The scanning knobs of a microscope hang on a stainless steel post 7.95 mm in diameter, and this part fixes the post square to an aluminium stage plate. The plate is 7 mm thick there and may be recessed or bored; its nearest edge is 15 mm from the post's axis. Taking the plate's underside as zero, a gear turns directly below it and is pressed upwards with 20 N, so nothing may stand out downwards. Another gear starts 10.5 mm above zero. A careless hand can push 10 N sideways on the lowest knob, 140 mm below. The product sells 1,000 a year and has one such joint.

The push gives 10 x 140 = 1,400 N mm, so the post needs a long grip and the plate a wide foot. I turn both in one piece of brass, which solders readily, and plate it with nickel. The stainless post takes solder only with an acid flux made for such steel, which is washed off afterwards.

The foot is a disc 27 mm across and 2.5 mm thick, let into the plate so that it ends flush. It also makes the bearing face for the gear below, and its three M2.5 screws are countersunk so that nothing stands out. At 9.8 mm radius, the worst-placed one sees about 1,400/(9.8 + 13.5) = 60 N.

A neck 10.95 mm across rises through the plate to 10 mm. It stops 0.5 mm below the upper gear. The 8 mm bore thus holds the post over 10 mm of solder, four times what the disc alone would give. Bore and faces are cut on the lathe, so they are square to each other. The post has 0.05 mm of play in the bore, though, and could lean by 0.05/10 x 140 = 0.7 mm at the lowest knob, so a fixture holds it square to the disc until the solder has set.

The model, in build123d:

```python
"""Stalk flange. The plate's underside, the brief's zero, is at z = 1."""

from build123d import *

CUT = Mode.SUBTRACT
UP = Rot(0, 0, 0)
DOWN = Rot(180, 0, 0)
CLEAR = {2: 2.4, 2.5: 2.9, 3: 3.4, 4: 4.5}
RUN = 0.05
WEB_TOP = 11.5
STALK_D = 8
FLANGE_D = 27
FLANGE_TOP = 3.5
FLANGE_NECK = 11
FLANGE_SCREWS = [Rot(0, 0, a) * Pos(9.8, 0, 1) * DOWN for a in (60, 180, 300)]


def rounds(*steps, at=UP, mode=Mode.ADD):
    """Cylinders (d, z0, z1) on the z axis of a place."""
    for d, z0, z1 in steps:
        with Locations(at * Pos(0, 0, (z0 + z1) / 2)):
            Cylinder(d / 2, abs(z1 - z0), mode=mode)


def countersunk(places, d, depth):
    with Locations(*places):
        CounterSinkHole(CLEAR[d] / 2, 1.12 * d, depth, 90)


with BuildPart() as flange:
    rounds((FLANGE_D, 1, FLANGE_TOP), (FLANGE_NECK - RUN, FLANGE_TOP, WEB_TOP - 0.5))
    rounds((STALK_D, 0, WEB_TOP), mode=CUT)
    countersunk(FLANGE_SCREWS, 2.5, FLANGE_TOP)

result = flange.part
```
